- Mates with a stand rod of 12.0 to 12.7 mm. Slack, it lets the rod slide by hand; tight, it must hold 30 N along it.
- Sits in a conical hub. Datum: the hub's mouth, where the cone is 27.5 mm wide; it narrows by 14.5 degrees a side to 14 mm, 26 mm further in.
- Driven by a flat ring, 21.4 mm inside and 24.8 mm outside, that starts level with the mouth, can follow 4.5 mm in, and pushes with about 200 N.
- Dropped in and taken out by hand, without tools, whenever the rod size changes.
- Water, ethanol, drips of dilute acid and alkali; 5 to 40 C.
- Number: 20,000 a year.

The piece has to open for a 12.7 mm rod and close on a 12 mm one, so it is a cone slit along one side. It measures 27 mm at the base, 16 mm at the nose and 22 mm in length. Polypropylene flexes that far and bears the liquids.

It is injection moulded in a straight draw, so the bore needs draft: 12.4 mm at the base, 12.8 mm at the nose. The cone is 14 degrees a side, half a degree less than the hub's. The hub thus closes the nose further, and the bore lies on the rod from end to end. A 12 mm rod takes (0.5 + 0.4) / 2 / tan 14.5 = 1.7 mm of drive.

The slit, 4.5 mm at the nose and 3.7 mm at the base, stays open even then. A solid base would be 7.3 mm thick and too stiff, so two pockets run 16 mm up from it and leave walls of about 1 mm round the bore. I estimate 39 N of hold on a 12 mm rod, to be tested.

The model, in CadQuery:

```python
"""Large collet."""

from math import cos, degrees, radians, sin, tan
import cadquery as cq

DRAFT = 1
PIN_DRAFT = 0.5
LEAD_IN = 0.5
COLLET_D, COLLET_L, COLLET_ANGLE = 27, 22, 14
LARGE_BORE, LARGE_SLIT = 12.4, 4.5  # for rod 12: it closes on 12 mm, and springs open to slide on 12.5 and 12.7
POCKETS = 2
LARGE_POCKET = 16
CORE_WALL, CORE_RIM, CORE_RIB = 1, 2, 1.6  # walls round the pockets; the outer one widens to a rim for the flat ring to press on


def pin(d, length, draft):
    """A round boss or hole that stands on the origin and narrows by its draft."""
    return cq.Workplane(obj=cq.Solid.makeCone(d / 2, d / 2 - length * tan(radians(draft)), length))


def cored_cone(bore, gap, depth):
    """A collet before it is slit. Pockets run up from its base, between bore and cone, except over gap degrees about +x."""
    inner, lean, slope = bore / 2 + CORE_WALL, tan(radians(DRAFT)), tan(radians(COLLET_ANGLE))
    web = degrees(CORE_RIB / inner)
    pitch = (360 - gap - web) / POCKETS
    sections = []
    for z, wall in ((0, CORE_RIM), (depth, CORE_WALL)):
        arc = pitch - web - degrees(2 * z * lean / inner)
        x, y = cos(radians(arc / 2)), sin(radians(arc / 2))
        r1, r2 = inner + z * lean, COLLET_D / 2 - z * slope - wall
        sections.append(
            cq.Workplane("XY", origin=(0, 0, z))
            .moveTo(r1 * x, -r1 * y)
            .threePointArc((r1, 0), (r1 * x, r1 * y))
            .lineTo(r2 * x, r2 * y)
            .threePointArc((r2, 0), (r2 * x, -r2 * y))
            .close()
            .val()
        )
    pocket = cq.Workplane(obj=cq.Solid.makeLoft(sections, True))

    cone = (
        pin(COLLET_D, COLLET_L, COLLET_ANGLE)
        .cut(pin(bore, COLLET_L, -PIN_DRAFT))
        .edges("%CIRCLE")
        .filter(lambda e: e.radius() < inner)
        .chamfer(LEAD_IN)
    )
    for i in range(POCKETS):
        cone = cone.cut(pocket.rotate((0, 0, 0), (0, 0, 1), (gap + web + pitch) / 2 + i * pitch))
    return cone


slit_top = LARGE_SLIT / 2
slit_base = slit_top - COLLET_L * tan(radians(DRAFT))
slit = (
    cq.Workplane("YZ")
    .polyline([(-slit_base, 0), (slit_base, 0), (slit_top, COLLET_L), (-slit_top, COLLET_L)])
    .close()
    .extrude(COLLET_D)
)
collet = cored_cone(LARGE_BORE, degrees(2 * LARGE_SLIT / LARGE_BORE), LARGE_POCKET).cut(slit)

result = collet
```
